The robot-side body of a tool changer bolts to an ISO 9409-1-125-6-M10 flange from its mating face and contains the lock's 80 mm cylinder, worked at 4.5 to 7 bar through two G1/8 ports. Heights from the mating face: a collar (106.46 mm flange, 9 mm thick, twelve M5 on 97 mm, pulling with 18 kN); a cover (103.9 × 3.4 mm, underside at 50.5 mm, six M4 on 93 mm, two opposite ones 25 mm long to let the lock's spring down), whose 80 mm pilot stands 5 mm above the robot face and centres the changer on the robot; a 79.6 mm piston whose seal travels from 22.5 to 43 mm; two M5 × 0.5 switches with 13.5 mm noses at 18.5 and 47 mm, tips 0.4 mm off the piston; two pins 141.4 mm apart (16 mm pilots, M10), each loaded sideways with 6.3 kN; and eight seals (13.8 mm shanks, 15 mm beads, 6 mm deep) on 160 mm, fed by G3/8 side ports. Add-on modules bolt to two flats 150 mm apart, hoses pass through a notch in one of them, and an optional presence sensor lies in the mating face. Coolant mist surrounds it; 1,200 a year.

One piece of 7075 serves as cylinder and structure, which saves a liner and its seals. It is turned from bar, milled from both faces and round the rim, and hard anodised. The cylinder is then honed, because the coat roughens it.

The height is 54 mm, so the cover's rim lies 0.1 mm below the robot face and the body itself meets the flange. The robot screws sit in 18 mm counterbores 11 deep. Only 0.25 mm of wall would stand between these and the collar's recess, so an 8 mm neck opens each one.

The switches stand in a pocket cut back to a radius of 53.7 mm, which puts their 13.5 mm noses 0.4 mm off the piston. From 44.5 mm up the bore is relieved, so the piston's seal goes in clear of the cross holes. An 82 mm gallery at the lower end leads unlock air round the piston.

The pin holes have a 16 mm pilot down to 22.5 mm before the thread, to carry bending.

The part in build123d (millimetres):

```python
"""Master body: z = 0 in its mating face, the robot above, flat A toward -y and flat B toward +y."""

from functools import cache
from math import cos, hypot, radians, sin, tan
from build123d import *

BODY_D = 185
ACROSS_FLATS = 150
MASTER_H = 54
FACE_CHAMFER = 1
EDGE = 0.5  # lead-ins and broken edges
MOUTH = 0.3  # chamfer at small holes
DEBURR = 0.25  # break of the edges where the G3/8 ports' spot faces cut the rim
LEAD = 1  # lead-in of pilots, press fits and threads
DRILL_POINT = 140
REAM_STOCK, CHIP_ROOM = 0.2, 1  # a reamed hole is drilled so much smaller and deeper
RIM_GROOVE_R, RIM_GROOVE_DEPTH, RIM_GROOVE_PITCH = 1, 0.6, 4.4
TEACH_ANGLES = (150, 210)  # notches by which the halves are lined up when the robot is taught
TEACH_D, TEACH_R = 3, 91.5
TEACH_L = 5
M4 = (4, 0.7, 3.3)
M5 = (5, 0.8, 4.2)
M5_FINE = (5, 0.5, 4.5)
M10 = (10, 1.5, 8.5)
G1_8 = (9.728, 0.907, 8.8)  # ISO 228
G3_8 = (16.662, 1.337, 15.25)  # ISO 228
PIPE_TAP_LEAD = 3  # pitches at the tap's tip that leave no full thread
CLEAR_M10 = 11
MOUNT_R, MOUNT_ANGLE, MOUNT_COUNT = 62.5, 30, 6
MOUNT_CBORE_D = 18
MOUNT_CBORE_L = 11
MOUNT_NECK_W = 8  # opens each counterbore into the collar's recess
DOWEL_D, DOWEL_L, DOWEL_ANGLE = 10, 12, 180
PASSAGE_R, PASSAGE_PITCH, PASSAGE_D = 80, 18.5, 9
FIVE_ANGLES = [180 + k * PASSAGE_PITCH for k in range(-2, 3)]
PASSAGE_ANGLES = [*FIVE_ANGLES, *(k * PASSAGE_PITCH for k in (-2.5, -1.5, 1.5))]
THREE_ANGLES = [-45, -30, 30]  # ports of the other three passages
PORT_ANGLES = [*FIVE_ANGLES, *THREE_ANGLES]
SPOT_D, SPOT_L, SPOT_CORNER = 23, 2, 1
PORT_THREAD_L = 12
PORT_DRILL_L = 18
SEAL_POCKET_D = 13
SEAL_POCKET_L = 6
SEAL_BEAD_D, SEAL_BEAD_L = 15, 2  # snaps into an undercut at the pocket's floor
MODULE_INNER_X, MODULE_OUTER_X = 24.7, 42.2
MODULE_INNER_ROWS = (4.3, 22.1)
MODULE_DOWEL_D, MODULE_DOWEL_ROW = 4, 13.2
MASTER_OUTER_ROWS = (19.6, 36.5, 48.7)
MASTER_DOWEL_D, MASTER_DOWEL_X, MASTER_DOWEL_ROW = 4.5, 41.4, 10
MODULE_THREAD_L, MODULE_DRILL_L = 6, 7.3
PIN_R, PIN_ANGLE = 70.7, 54.5
PIN_SHOULDER_D, PIN_SHOULDER_L, PIN_SHOULDER_PLAY = 21, 3, 0.25
PIN_PILOT_D = 16
PIN_PILOT_MOUTH = 0.8
PIN_HOLE_PILOT_L, PIN_HOLE_THREAD_L, PIN_HOLE_DRILL_L = 22.5, 40, 44
BALL_ANGLE = 36.5
FLANGE_D = 106.5  # its rim centres the collar
FLANGE_T = 9
FLANGE_SCREW_R, FLANGE_SCREW_COUNT = 48.5, 12
FLANGE_THREAD_L = 14
FLANGE_DRILL_L = 16.5
SPIGOT_D = 81.5
BORE_D = 80
BORE_LEAD = (0.6, 1)  # radial, axial
BORE_TOP = 44.5  # relieved from here up, so that the piston's ring goes in clear of the cross holes
GALLERY_D, GALLERY_TOP = 82, 15.5  # leads the unlock air round the piston's skirt
COVER_D = 104
COVER_T = 3.4
COVER_SINK = 0.1
COVER_SCREW_R = 46.5
COVER_SCREW_COUNT = 6
COVER_THREAD_L = 10
COVER_DRILL_L = 12
LONG_THREAD_L = 23
LONG_DRILL_L = 25
AIR_ANGLE, AIR_SIDE, LOCK_Z, UNLOCK_Z = FIVE_ANGLES[-1] - 90, 7, 47, 13.5  # G1/8 ports in the rim beside flat B
AIR_SPOT_D, AIR_THREAD_L, AIR_DRILL_L, AIR_WAY_D = 15, 8, 30, 4.3
AIR_NECK_W = 10  # opens the lock port's spot face into the robot face, so that no feather edge is left
COLLAR_GROOVE = (1.15, 2)
SENSOR_GLAND_D = 7.5
SENSOR_GLAND_L = 0.8
POCKET_ANGLE, POCKET_FLOOR, POCKET_CORNER = -8.5, 12.3, 5.5
POCKET_LEFT, POCKET_RIGHT, BAY_RIGHT = -13.3, 14.5, 34.8
POCKET_BACK = 53.7
BAY_BACK = 70.6
STEP_LEFT, STEP_FLOOR, STEP_CHAMFER = -23.8, 37, 5
STEP_CORNER = 4.5
SENSOR_SIDE, SENSOR_HEIGHTS = -1.3, (18.5, 47)
SENSOR_TAP_L = 11.5
CHANNEL_W, CHANNEL_L, CHANNEL_END, CHANNEL_FLARE, CHANNEL_RELIEF_D = 8, 5.2, 61.5, 73.5, 3
CABLE_SLOT_W, CABLE_SLOT_END = 3.2, 89.5
NOTCH_LEFT, NOTCH_RIGHT, NOTCH_FLOOR, NOTCH_CORNER, NOTCH_SLOPE = 15.7, 38.6, 32, 6, 18
NOTCH_L = 25
BODY_R, FLAT_Y = BODY_D / 2, ACROSS_FLATS / 2
COVER_SEAT = MASTER_H - COVER_SINK - COVER_T
PORT_TAP_L = round(PORT_THREAD_L + PIPE_TAP_LEAD * G3_8[1])
AIR_TAP_L = round(AIR_THREAD_L + PIPE_TAP_LEAD * G1_8[1])
NOTCH_RISE = tan(radians(NOTCH_SLOPE))


def polar(r, angle):
    return r * cos(radians(angle)), r * sin(radians(angle))


def ring_of(r, count, start=0):
    return [polar(r, start + k * 360 / count) for k in range(count)]


def module_holes(outer_rows):
    """(x, distance from the mating face) of the M4 holes in one flat."""
    return [(s * x, row) for s in (-1, 1) for x, rows in ((MODULE_INNER_X, MODULE_INNER_ROWS), (MODULE_OUTER_X, outer_rows)) for row in rows]


def on_flats(holes, side):
    """Planes at those holes on both flats; side is 1 for a body that rises from z = 0."""
    return [Plane((x, s * FLAT_Y, side * row), z_dir=(0, s, 0)) for s in (-1, 1) for x, row in holes]


def facing_out(r, angle, z, across=0):
    """A plane that looks outward at that angle; its x runs anticlockwise and its y up."""
    out, along = Vector(*polar(1, angle)), Vector(*polar(1, angle + 90))
    return Plane(out * r + along * across + Vector(0, 0, z), x_dir=along, z_dir=out)


def from_below(points, z=0):
    return [Plane((x, y, z), z_dir=(0, 0, -1)) for x, y in points]


def from_above(points, z=0):
    return [Plane.XY.offset(z).shift_origin((x, y, z)) for x, y in points]


def section(points, rounds=()):
    """Half section through the axis from (r, z) corners; rounds lists (corner, radius)."""
    with BuildSketch(Plane.XZ) as half:
        with BuildLine():
            Polyline(*points, close=True)
        make_face()
        for corner, radius in rounds:
            fillet(half.vertices().sort_by_distance((*corner, 0))[0], radius)
    return half.sketch


def hole(*steps, mouth=MOUTH, point=False):
    """A stepped hole down from z = 0: (diameter, depth) steps, a chamfered mouth and perhaps the drill's point."""
    r = steps[0][0] / 2
    corners, top = [(0, 0), (r + mouth, 0)] if mouth else [(0, 0)], -mouth
    for d, depth in steps:
        corners += [(d / 2, top), (d / 2, -depth)]
        top = -depth
    corners.append((0, top - point * steps[-1][0] / 2 / tan(radians(DRILL_POINT / 2))))
    with BuildPart() as cutter:
        revolve(section(corners), Axis.Z)
    return cutter.part


def tapped(thread, length, drilled, mouth=MOUTH):
    return hole((thread[0], length), (thread[2], drilled), mouth=mouth, point=True)


def dowel_hole(d, length):
    return hole((d, length), (d - REAM_STOCK, length + CHIP_ROOM), point=True)


def edge_break(outline, side):
    """What a chamfer mill takes off round a pocket of that outline; the pocket goes up (side 1) or down (-1) from z = 0."""
    with BuildPart() as cutter:
        with BuildSketch():
            add(outline)
            offset(amount=EDGE, kind=Kind.INTERSECTION)
        extrude(amount=side * 2 * EDGE, taper=45)
    return cutter.part


def cut(cutter, planes):
    with Locations(*planes):
        add(cutter, mode=Mode.SUBTRACT)


def rim_grooves(middle):
    with BuildPart() as cutter:
        with Locations(*[(0, 0, middle + k * RIM_GROOVE_PITCH) for k in (-1, 0, 1)]):
            Torus(BODY_R + RIM_GROOVE_R - RIM_GROOVE_DEPTH, RIM_GROOVE_R)
    return cutter.part


def on_rim(edges):
    """Those edges that lie in the round of the rim."""
    return edges.filter_by(lambda edge: all(abs(hypot((edge @ t).X, (edge @ t).Y) - BODY_R) < 0.01 for t in (0, 0.5, 1)))


def make_blank(height, side, inside, rounds=()):
    """The turned ring, two flats, the G3/8 ports, the teaching notches and dowel holes for modules; side is 1 for a body that rises from z = 0."""
    rim = [(BODY_R - FACE_CHAMFER, 0), (BODY_R, FACE_CHAMFER), (BODY_R, height - EDGE), (BODY_R - EDGE, height)]
    middle = side * height / 2
    with BuildPart() as blank:
        revolve(section([(r, side * z) for r, z in inside[::-1] + rim], [((r, side * z), size) for (r, z), size in rounds]), Axis.Z)
        # Module flats, chamfered like the rim
        with BuildSketch(Plane.YZ):
            with BuildLine():
                Polyline(*[(r - BODY_R + FLAT_Y, side * z) for r, z in rim], (BODY_D, side * height), (BODY_D, 0), close=True)
            make_face()
            mirror(about=Plane.YZ)
        extrude(amount=BODY_D, both=True, mode=Mode.SUBTRACT)
        # G3/8 ports under spot faces, whose edges are broken
        with BuildPart(mode=Mode.PRIVATE) as spot:
            Cylinder(SPOT_D / 2, 2 * SPOT_L, align=(Align.CENTER, Align.CENTER, Align.MIN))
            fillet(spot.edges().sort_by(Axis.Z)[0], SPOT_CORNER)
        ports = [facing_out(BODY_R - SPOT_L, a, middle) for a in PORT_ANGLES]
        cut(spot.part, ports)
        chamfer(on_rim(blank.edges().filter_by(GeomType.BSPLINE)), DEBURR)
        cut(tapped(G3_8, PORT_TAP_L, PORT_DRILL_L), ports)
        # Teaching notches
        with BuildSketch():
            for a in TEACH_ANGLES:
                with Locations(polar(TEACH_R + TEACH_D / 2, a)):
                    SlotCenterToCenter(TEACH_D, TEACH_D, rotation=a)
        extrude(amount=side * TEACH_L, mode=Mode.SUBTRACT)
        # Dowel holes of the add-on modules
        cut(dowel_hole(MODULE_DOWEL_D, MODULE_THREAD_L), on_flats([(s * MODULE_INNER_X, MODULE_DOWEL_ROW) for s in (-1, 1)], side))
    return blank.part


PASSAGES = [polar(PASSAGE_R, a) for a in PASSAGE_ANGLES]
PINS = ring_of(PIN_R, 2, PIN_ANGLE)
MOUNTS = ring_of(MOUNT_R, MOUNT_COUNT, MOUNT_ANGLE)
FLANGE_SCREWS = ring_of(FLANGE_SCREW_R, FLANGE_SCREW_COUNT, BALL_ANGLE)
COVER_SCREWS = ring_of(COVER_SCREW_R, COVER_SCREW_COUNT, MOUNT_ANGLE)
LONG_SCREWS = COVER_SCREWS[1::COVER_SCREW_COUNT // 2]
SHORT_SCREWS = [point for point in COVER_SCREWS if point not in LONG_SCREWS]
AIR_PORTS = [facing_out(BODY_R - SPOT_L, AIR_ANGLE, z, AIR_SIDE) for z in (LOCK_Z, UNLOCK_Z)]
SENSOR_SEATS = [facing_out(POCKET_BACK, POCKET_ANGLE, z, SENSOR_SIDE) for z in SENSOR_HEIGHTS]
POCKET_OUTLINE = [
    (BODY_D, BAY_RIGHT), (BAY_BACK, BAY_RIGHT), (BAY_BACK, POCKET_RIGHT), (POCKET_BACK, POCKET_RIGHT),
    (POCKET_BACK, POCKET_LEFT), (BAY_BACK, POCKET_LEFT), (BAY_BACK, STEP_LEFT), (BODY_D, STEP_LEFT),
]
MASTER_INSIDE = [
    (FLANGE_D / 2 + EDGE, 0), (FLANGE_D / 2, EDGE), (FLANGE_D / 2, FLANGE_T),
    (SPIGOT_D / 2 + COLLAR_GROOVE[1], FLANGE_T), (SPIGOT_D / 2 + COLLAR_GROOVE[1], FLANGE_T + COLLAR_GROOVE[0]),
    (GALLERY_D / 2, FLANGE_T + COLLAR_GROOVE[0]), (GALLERY_D / 2, GALLERY_TOP), (BORE_D / 2, GALLERY_TOP + LEAD),
    (BORE_D / 2, BORE_TOP), (BORE_D / 2 + BORE_LEAD[0], BORE_TOP + BORE_LEAD[1]), (BORE_D / 2 + BORE_LEAD[0], COVER_SEAT),
    (COVER_D / 2, COVER_SEAT), (COVER_D / 2, MASTER_H - MOUTH), (COVER_D / 2 + MOUTH, MASTER_H),
]


@cache
def make_master_body():
    with BuildPart() as body:
        add(make_blank(MASTER_H, 1, MASTER_INSIDE))
        # Air passages with the pockets of their seals
        cut(hole((SEAL_POCKET_D, SEAL_POCKET_L - SEAL_BEAD_L), (SEAL_BEAD_D, SEAL_POCKET_L), (PASSAGE_D, MASTER_H / 2), point=True), from_below(PASSAGES))
        # Mounting holes, and the dowel hole of the robot face
        cut(hole((MOUNT_CBORE_D, MOUNT_CBORE_L), (CLEAR_M10, MASTER_H), mouth=0), from_below(MOUNTS))
        with BuildSketch():
            with PolarLocations(MOUNT_R - MOUNT_CBORE_D / 2, MOUNT_COUNT, MOUNT_ANGLE):
                Rectangle(MOUNT_NECK_W, MOUNT_NECK_W)
        extrude(amount=FLANGE_T, mode=Mode.SUBTRACT)
        cut(dowel_hole(DOWEL_D, DOWEL_L), from_above([polar(MOUNT_R, DOWEL_ANGLE)], MASTER_H))
        # Pin seats, and the threads of collar and cover
        cut(hole((PIN_SHOULDER_D + PIN_SHOULDER_PLAY, PIN_SHOULDER_L), (PIN_PILOT_D, PIN_HOLE_PILOT_L), (M10[0], PIN_HOLE_THREAD_L), (M10[2], PIN_HOLE_DRILL_L), mouth=EDGE, point=True), from_below(PINS))
        cut(hole((PIN_PILOT_D, 1), mouth=PIN_PILOT_MOUTH), from_below(PINS, PIN_SHOULDER_L))
        cut(tapped(M5, FLANGE_THREAD_L, FLANGE_DRILL_L), from_below(FLANGE_SCREWS, FLANGE_T))
        cut(tapped(M4, COVER_THREAD_L, COVER_DRILL_L), from_above(SHORT_SCREWS, COVER_SEAT))
        cut(tapped(M4, LONG_THREAD_L, LONG_DRILL_L), from_above(LONG_SCREWS, COVER_SEAT))
        # Module fixings
        cut(tapped(M4, MODULE_THREAD_L, MODULE_DRILL_L), on_flats(module_holes(MASTER_OUTER_ROWS), 1))
        cut(dowel_hole(MASTER_DOWEL_D, MODULE_THREAD_L), on_flats([(s * MASTER_DOWEL_X, MASTER_DOWEL_ROW) for s in (-1, 1)], 1))
        # Lock and unlock ports, drilled on into the cylinder
        cut(hole((AIR_SPOT_D, SPOT_L), mouth=0), [port.offset(SPOT_L) for port in AIR_PORTS])
        with Locations(AIR_PORTS[0]):
            Box(AIR_NECK_W, AIR_SPOT_D, SPOT_L, align=(Align.CENTER, Align.MIN, Align.MIN), mode=Mode.SUBTRACT)
        cut(tapped(G1_8, AIR_TAP_L, AIR_DRILL_L), AIR_PORTS)
        cut(hole((AIR_WAY_D, BODY_R - BORE_D / 3), mouth=0), AIR_PORTS)
        # Sensor pocket: its deep part, then the bay and the step beside it, chamfered all round the rim
        before = body.edges()
        for back, right in ((POCKET_BACK, POCKET_RIGHT), (BAY_BACK, BAY_RIGHT)):
            with BuildSketch(facing_out(back, POCKET_ANGLE, POCKET_FLOOR, POCKET_LEFT)) as pocket:
                Rectangle(right - POCKET_LEFT, MASTER_H, align=(Align.MIN, Align.MIN))
                fillet(pocket.vertices().group_by(Axis.Y)[0], POCKET_CORNER)
            extrude(amount=BODY_R, mode=Mode.SUBTRACT)
        with BuildSketch(Plane(Pos(0, 0, STEP_FLOOR) * Rot(0, 0, POCKET_ANGLE))) as step:
            with Locations((BAY_BACK, STEP_LEFT)):
                Rectangle(BODY_R, -STEP_LEFT, align=(Align.MIN, Align.MIN))
            fillet(step.vertices().sort_by_distance((BAY_BACK, STEP_LEFT, 0))[0], STEP_CORNER)
        extrude(amount=MASTER_H, mode=Mode.SUBTRACT)
        with BuildSketch(facing_out(BAY_BACK, POCKET_ANGLE, STEP_FLOOR, POCKET_LEFT)):
            Polygon((-STEP_CHAMFER, 0), (0, -STEP_CHAMFER), (0, 0), align=None)
        extrude(amount=BODY_R, mode=Mode.SUBTRACT)
        chamfer(on_rim(body.edges() - before).filter_by(lambda e: POCKET_FLOOR - 1 < e.center().Z < MASTER_H - 1), EDGE)
        with BuildSketch(Plane(Pos(0, 0, POCKET_FLOOR + POCKET_CORNER + LEAD) * Rot(0, 0, POCKET_ANGLE))):
            with Locations((BAY_BACK, POCKET_RIGHT)):
                RegularPolygon(EDGE, 4)
        extrude(amount=MASTER_H, mode=Mode.SUBTRACT)
        add(rim_grooves(MASTER_H / 2), mode=Mode.SUBTRACT)
        cut(hole((SENSOR_GLAND_D, SENSOR_GLAND_L), (M5_FINE[0], SENSOR_TAP_L), (M5_FINE[2], POCKET_BACK - BORE_D / 3), mouth=0), SENSOR_SEATS)
        # Channel of the presence sensor, with corner reliefs and its cable slot
        half = CHANNEL_W / 2
        with BuildSketch() as channel:
            Polygon((CHANNEL_END, -half), (BODY_D, -half), (BODY_D, half + BODY_D - CHANNEL_FLARE), (CHANNEL_FLARE, half), (CHANNEL_END, half), align=None)
            with Locations((CHANNEL_END + CHANNEL_RELIEF_D / 2, 0)):
                SlotCenterToCenter(CHANNEL_W, CHANNEL_RELIEF_D, rotation=90)
        extrude(amount=CHANNEL_L, mode=Mode.SUBTRACT)
        cut(edge_break(channel.sketch, 1), [Plane.XY])
        with Locations((CABLE_SLOT_END, 0, 0)):
            Box(BODY_R, CABLE_SLOT_W, POCKET_FLOOR + 1, align=(Align.MIN, Align.CENTER, Align.MIN), mode=Mode.SUBTRACT)
        # Hose notch
        with BuildPart(mode=Mode.SUBTRACT) as notch:
            with BuildSketch(Plane.YZ.offset(NOTCH_LEFT)):
                floor = [(s * NOTCH_L - FLAT_Y, NOTCH_FLOOR + s * NOTCH_L * NOTCH_RISE) for s in (-1, 1)]
                Polygon(*floor, *((y, 2 * MASTER_H) for y, _ in floor[::-1]), align=None)
            extrude(amount=NOTCH_RIGHT - NOTCH_LEFT)
            fillet(notch.edges().filter_by(lambda e: e.center().Y > -FLAT_Y - 1 and e.center().Z < 2 * MASTER_H - 1), NOTCH_CORNER)
        # Chamfers round pocket and notch in the robot face, and round the notch in flat A
        with BuildSketch(mode=Mode.PRIVATE) as pocket_mouth:
            Polygon(*POCKET_OUTLINE, align=None)
            fillet(pocket_mouth.vertices().sort_by_distance((BAY_BACK, STEP_LEFT, 0))[0], STEP_CORNER)
        cut(edge_break(pocket_mouth.sketch, -1), [Pos(0, 0, MASTER_H) * Rot(0, 0, POCKET_ANGLE)])
        with BuildSketch(mode=Mode.PRIVATE) as notch_mouth:
            RectangleRounded(NOTCH_RIGHT - NOTCH_LEFT, 2 * NOTCH_L, NOTCH_CORNER)
        cut(edge_break(notch_mouth.sketch, -1), [Pos((NOTCH_LEFT + NOTCH_RIGHT) / 2, -FLAT_Y, MASTER_H)])
        cut(edge_break(notch_mouth.sketch, -1), [facing_out(FLAT_Y, -90, NOTCH_FLOOR + NOTCH_L, (NOTCH_LEFT + NOTCH_RIGHT) / 2)])
    return body.part


result = make_master_body()
```
